A 65 g walking toy stands on two long feet during half of each step. Each hangs on two upright steel rods, which carry it round a circle without tilting. Datum: the front rod.

- Rods: 2 mm, knurled to 2.1 over the crests at the end, 30 mm apart, pushed in from above by a ten-year-old and held by grip.
- While the foot is down, the middle of the toy's body, near which its mass is centred, moves between 1.5 and 28.5 mm behind the front rod.
- The rods must not scratch the desk.
- It doubles as a construction piece: a row of holes for 2 mm rod at 5 mm pitch. Pupils may want to cut it shorter.
- The foot sweeps 27 mm, all within a 140 mm shelf space.
- 100,000 a year.

If the foot ended at its rods, the centre of mass would come within a few millimetres of tipping over the front one. A bar 95 mm long reaches 27.5 mm ahead of the front rod and 37.5 mm behind the rear one, and sweeps 122 mm of the 140.

It is moulded in ABS, 6 x 6 mm, which leaves about 2 mm of wall beside each hole. Nineteen holes at 5 mm pitch put the rods in the sixth and the twelfth. All are blind, with a 1 mm floor that keeps steel off the desk.

The two rod holes are tight, at 1.98 mm, only in their lowest 2.5 mm, and 2.1 mm above, so that a child can seat the rod. The other holes taper slightly, to let go of the mould's pins. Shallow vee grooves on both sides, every 20 mm and midway between holes, show where to cut.

The part in CadQuery (millimetres):

```python
"""Foot bar. The origin is on the desk under the bar's middle; -y is forward, and the front rod's hole is at y = -20."""

from math import radians, sqrt, tan
import cadquery as cq

SIDES = (-1, 1)
GRID = 5
TIGHT_D = 1.98  # grips a rod's straight knurl, which is 2.1 over its crests
EASED_D = 2.1
TIGHT_L = 2.5
LEAD_IN = 0.3
RIB_DRAFT = 0.5
PLATE_SINK = 0.15
BAR_L, BAR_W, BAR_H, BAR_EDGE = 95, 6, 6, 0.5
BAR_HOLES, BAR_SEATS = 19, (5, 11)  # the rods' holes, counted from 0 at the front
BAR_ROW = [GRID * (n - (BAR_HOLES - 1) / 2) for n in range(BAR_HOLES)]
SCORE_FIRST, SCORE_PITCH, SCORES, SCORE_W = GRID, 4 * GRID, 5, 0.5  # vee grooves in both sides, at which a bar can be cut shorter
BAR_FLOOR = 1  # under the holes, so that no rod scratches the table


def cored_hole(d, depth):
    """The pin for a blind hole with draft, d across at its mouth, downward from the origin."""
    return cq.Solid.makeCone(
        d / 2, d / 2 - depth * tan(radians(RIB_DRAFT)), depth, cq.Vector(0, 0, 0), cq.Vector(0, 0, -1)
    )


bar = (
    cq.Workplane("XY")
    .placeSketch(cq.Sketch().rect(BAR_W, BAR_L).vertices().fillet(BAR_EDGE + LEAD_IN))
    .extrude(BAR_H, taper=RIB_DRAFT)
    .faces(">Z")
    .edges()
    .fillet(BAR_EDGE)
)

score = (
    cq.Workplane("XY")
    .polygon(4, SCORE_W)
    .workplane(offset=BAR_H)
    .polygon(4, SCORE_W + 2 * sqrt(2) * BAR_H * tan(radians(RIB_DRAFT)))
    .loft()
    .val()
)
scores = [(side * BAR_W / 2, SCORE_FIRST + n * SCORE_PITCH - BAR_L / 2) for side in SIDES for n in range(SCORES)]
bar = bar.cut(cq.Workplane("XY").pushPoints(scores).eachpoint(lambda loc: score.moved(loc)))

top = cq.Workplane("XY", origin=(0, 0, BAR_H))
pin = cored_hole(TIGHT_D, BAR_H - BAR_FLOOR)
cored = [(0, y) for n, y in enumerate(BAR_ROW) if n not in BAR_SEATS]
bar = bar.cut(top.pushPoints(cored).eachpoint(lambda loc: pin.moved(loc)))
bar = (
    bar.copyWorkplane(top)
    .pushPoints([(0, BAR_ROW[n]) for n in BAR_SEATS])
    .cboreHole(TIGHT_D, EASED_D, BAR_H - BAR_FLOOR - TIGHT_L, BAR_H - BAR_FLOOR)
)

# the holes' rims, without the bar's rounded corners
bar = (
    bar.faces(">Z")
    .edges("%CIRCLE")
    .filter(lambda e: 2 * e.radius() > TIGHT_D - 1e-4)
    .chamfer(PLATE_SINK)
)

result = bar
```
